Heat escapes past the left edge of an upright gas burner. We need a shield there that the cook swings by hand and that stays where it is put.

Datum: the upright pivot axis, with heights from the underside of the burner's floor. Floor and roof are 922 apart over their outer faces. Each carries a shoulder screw on the axis, 5 across with a shoulder 2.3 long, and a spring washer that works at 0.78. Around the axis the burner's corner reaches 9 outward and 9 forward, and is rounded at a radius of 9 about the axis.

A screw head 7 across stands on the roof, 16 from the axis, 11.3 inward and 11.3 rearward. It must end the swing both ways: from 10° outward of straight ahead to 35° inward.

The meat stands from 155 to 910 up, above plates whose top is at 101. Shield at least 150 forward of the axis. The burner's face reaches about 250 °C. Build rate: 150 a year.

The wing clasps the burner from top to bottom, so both hinges and the shield can be one folded sheet part. It is laser cut and folded from 1.52 mm stainless 304, which bears the heat without paint. Bare steel beside this burner burns a bare hand. The wing has no grip, because it can come near the face's 250 °C and a phenolic knob bears only about 150 °C. So the cook swings it in a heat-proof glove, and a pair comes with each grill: contact heat level 3 of EN 407, which is tested at 350 °C. The manual must say that the wing is never touched without them, and that they are worn dry.

A narrow channel has one ear above the roof and one below the floor, 0.78 mm off each, just where the spring washers work. Their friction holds the setting. The holes are 5.2 for the shoulders. The web stands 12 mm outward of the axis and passes the burner's corner with 3 mm to spare.

A curved slot in the upper ear, 7.1 wide at a radius of 16, runs round the screw head and ends the swing after 45°.

The panel reaches 164 mm forward and runs from 65 to 920 mm up, past the meat at both ends. Its last 28 mm are folded inward by 30°, which stiffens the free edge.

CAD program (CadQuery, mm):

```python
"""Left wing. A hinged heat shield, from its pivot: the axis is x = y = 0, forward is -y, and outward is -x once mirrored. The underside of the burner's floor is at z = 345."""

import math
import cadquery as cq


def sin(degrees):
    return math.sin(math.radians(degrees))


def cos(degrees):
    return math.cos(math.radians(degrees))


def tan(degrees):
    return math.tan(math.radians(degrees))


SHEET = 1.52
BEND = 1.6  # inside radius on the brake
WAVE_GAP = 0.78
BURNER_Z = (345, 1267)
WING_LONG = 150
WING_FOOT = 410
WING_SPLAY = 10
WING_TURN = 45
WING_STOP, WING_STOP_ANGLE = 16, 135  # the stop screw, from the pivot


def setback(thick):
    """How far a flange stops short of a corner, to clear the neighbouring bend."""
    return BEND + thick + 0.5


def arc_slot(radius, first, last, wide, start, end):
    """A slot through z for a pin that swings from one angle to another."""
    def at(r, angle):
        return (r * cos(angle), r * sin(angle))

    def tip(angle, s):
        x, y = at(radius, angle)
        return (x - s * sin(angle) * wide / 2, y + s * cos(angle) * wide / 2)

    inner, outer, middle = radius - wide / 2, radius + wide / 2, (first + last) / 2
    return (
        cq.Workplane("XY", origin=(0, 0, start))
        .moveTo(*at(outer, first))
        .threePointArc(at(outer, middle), at(outer, last))
        .threePointArc(tip(last, 1), at(inner, last))
        .threePointArc(at(inner, middle), at(inner, first))
        .threePointArc(tip(first, -1), at(outer, first))
        .close()
        .extrude(end - start)
    )


low, high, web, start = BURNER_Z[0] - WAVE_GAP - SHEET, BURNER_Z[1] + WAVE_GAP + SHEET, 12 + SHEET, WING_STOP_ANGLE - WING_SPLAY

# The channel that joins the two hinge plates
inside = (
    cq.Workplane("XY", origin=(0, -26, low + SHEET))
    .box(web - SHEET, 28, high - low - 2 * SHEET, centered=False)
    .edges("|Y and >X")
    .fillet(BEND)
)
channel = (
    cq.Workplane("XY", origin=(0, -26, low))
    .box(web, 28, high - low, centered=False)
    .edges("|Y and >X")
    .fillet(BEND + SHEET)
    .cut(inside)
)

# The shield, with its front edge bent inward
top = high - setback(SHEET) - 1
middle = (WING_FOOT + top) / 2
bend = math.degrees(math.atan2(16, 28))
outer_bend = (web, -WING_LONG + 14)
inner_bend = (web - SHEET, -WING_LONG + 14 + SHEET * tan(bend / 2))
shield = (
    cq.Workplane("XY", origin=(0, 0, WING_FOOT))
    .polyline([
        (web - 16, -WING_LONG - 14),
        outer_bend,
        (web, 2),
        (web - SHEET, 2),
        inner_bend,
        (web - 16 - SHEET * cos(bend), -WING_LONG - 14 + SHEET * sin(bend)),
    ])
    .close()
    .extrude(top - WING_FOOT)
    .edges(cq.selectors.NearestToPointSelector((*outer_bend, middle)))
    .fillet(BEND + SHEET)
    .edges(cq.selectors.NearestToPointSelector((*inner_bend, middle)))
    .fillet(BEND)
)

# The hinge plates
plate = (
    cq.Workplane("XY")
    .polyline([(8, -26), (8, 14), (-6, 26), (-25, 17), (-25, -8), (0, -26)])
    .close()
    .extrude(SHEET)
    .edges("|Z and (<X or >Y)")
    .fillet(6)
    .edges(cq.selectors.NearestToPointSelector((8, 14, SHEET / 2)))
    .fillet(4)
)
pivot = cq.Workplane("XY", origin=(0, 0, low)).circle(5.2 / 2).extrude(high - low)

wing = (
    channel.union(shield)
    .union(plate.translate((0, 0, low)))
    .union(plate.translate((0, 0, high - SHEET)))
    .cut(pivot)
    .cut(arc_slot(WING_STOP, start, start + WING_TURN, 7.1, high - SHEET, high))
)

result = wing.mirror("YZ")
```
